- Holds the air turbine of a paint atomiser and joins it to a tubular housing behind and an air shroud in front.
- Datum: the seat of the turbine's flange; forward is plus. The turbine body is 60 mm across and runs forward through the head. Its flange, 110 mm across and 14 mm thick, lies behind the seat, with three M4 on 76 mm.
- Rear housing: two half shells, 140 mm outside and 134 mm inside, ending at −33 mm with 18 mm of overlap. Four M4 screws at −42 mm, at 45° to the main axes.
- Shroud: 122 mm outside, rear face at +14.3 mm, 104 mm seal bore to +21.5 mm, then an M100 × 1.5 thread.
- Shaping air comes by a G1/8 fitting from behind, 43 mm off the axis, through a 25 mm hole in the turbine's flange midway between two of its screws, and must reach the space inside the shroud.
- About 2.5 kg hangs on it. Solvent rinsing, in a spray booth where solvent vapour can stand. The turbine is earthed.
- 400 a year.

Solvent, low weight and fine threads point to acetal. Plain acetal will not do, for it holds a static charge that can light solvent vapour: the head would show about 210 cm² of it, against a usual limit of 100 cm². So the bar is a carbon-filled grade, below 10⁹ Ω at its surface; many dissipative grades without carbon lie above that. The turbine's flange earths it at the seat, which stays bare. The carbon makes the bar black, dearer and somewhat weaker, which matters little at 2.5 kg. All the main surfaces are round about one axis, so the head is turned from bar, and no mould is needed for 400 a year.

At the rear a spigot of 133.8 mm fits inside the shells, and the 140 mm body continues their outside. A cone then leads down to 124 mm at the shroud, so only a 1 mm ledge is left to collect paint.

Behind the seat the bore is 114 mm, which passes the turbine's flange. In front it is 60.1 mm and centres the turbine. The wall there is at least about 20 mm thick. It holds the turbine's M4 threads, 13 mm deep as they are in plastic, and a 6 mm air passage from the G1/8 port to the front face, so no outside air hose is needed.

The shroud's O-ring, 100 × 2.5, sits in a groove with 2 mm of radial room, a squeeze of a fifth. It lies behind the thread and shuts the shaping air in.

CAD program (CadQuery, mm):

```python
"""Bell head, of carbon-filled acetal, earthed at the turbine's seat. +z is forward; the seat, the datum, lies at z = 136."""

import cadquery as cq

PITCH = {4: 0.7, 9.73: 0.907}
G18 = 9.73
LEAD_IN = 0.5


def tap_drill(d):
    core = d - PITCH[d]
    return round(core + 0.01, 1) if core < 13 else round(2 * core) / 2


def section(points):
    """A round piece from its half section, as (radius, z)."""
    return cq.Workplane("XZ").polyline(points).close().revolve(360, (0, 0, 0), (0, 1, 0))


def tapped(d, depth):
    """The cutter of a tapped hole that runs from the origin toward +z."""
    r, core, drilled_to = d / 2, tap_drill(d) / 2, depth + 3 * PITCH[d]
    return section([(0, 0), (r, 0), (r, depth), (core, depth), (core, drilled_to), (0, drilled_to + 0.36 * core)])


def eased(points):
    """Chamfers the square outer corners of a counter-clockwise profile."""
    result = []
    for a, b, c in zip([points[-1], *points], points, [*points[1:], points[0]]):
        u, v = cq.Vector(a) - cq.Vector(b), cq.Vector(c) - cq.Vector(b)
        if abs(u.dot(v)) < 1e-6 and u.cross(v).z < 0 and min(u.Length, v.Length) > 2.5 * LEAD_IN:
            result += [(cq.Vector(b) + w.normalized() * LEAD_IN).toTuple()[:2] for w in (u, v)]
        else:
            result.append(b)
    return result


HEAD_D = 140
HEAD_AT = 103
SHROUD_AT = 150
ELBOW_WALL = 3
ELBOW_LAP = 18
SPIGOT_R = HEAD_D / 2 - ELBOW_WALL - 0.1

HEAD_BORE, TURBINE_D, SHROUD_THREAD, TURBINE_AT = 114, 60, 100, SHROUD_AT - 14
HEAD_END = SHROUD_AT + 16
SHROUD_SEAT = 104
SHROUD_O_RING = (100, 2.5)
BELL_HEAD = eased([
    (SPIGOT_R, HEAD_AT - ELBOW_LAP), (SPIGOT_R, HEAD_AT), (HEAD_D / 2, HEAD_AT), (HEAD_D / 2, SHROUD_AT - 14), (62, SHROUD_AT), (SHROUD_O_RING[0] / 2, SHROUD_AT),
    (SHROUD_O_RING[0] / 2, SHROUD_AT + 3.4), (SHROUD_SEAT / 2 - 0.1, SHROUD_AT + 3.4), (SHROUD_SEAT / 2 - 0.1, SHROUD_AT + 5.4), (SHROUD_THREAD / 2, SHROUD_AT + 5.4), (SHROUD_THREAD / 2, HEAD_END),
    (TURBINE_D / 2 + 0.05, HEAD_END), (TURBINE_D / 2 + 0.05, TURBINE_AT), (HEAD_BORE / 2, TURBINE_AT), (HEAD_BORE / 2, HEAD_AT - ELBOW_LAP)])
PORT_R = 43

seat = cq.Workplane("XY", origin=(0, 0, TURBINE_AT))

turbine_screw = tapped(4, 13).val()
turbine_screws = seat.polarArray(76 / 2, 60, 360, 3).eachpoint(lambda loc: turbine_screw.moved(loc), True)

# into the shroud's plenum
shaping_port = tapped(G18, 8).translate((PORT_R, 0, TURBINE_AT))
shaping_passage = seat.center(PORT_R, 0).circle(6 / 2).extrude(HEAD_END - TURBINE_AT)

# each cutter crosses the bore and makes two opposite M4 holes in the spigot
elbow_screws = (
    cq.Workplane("YZ", origin=(0, 0, HEAD_AT - ELBOW_LAP / 2))
    .circle(4 / 2)
    .extrude(HEAD_D / 2, both=True)
)

result = section(BELL_HEAD).cut(turbine_screws).cut(shaping_port).cut(shaping_passage)
for angle in (45, 135):
    result = result.cut(elbow_screws.rotate((0, 0, 0), (0, 0, 1), angle))
```
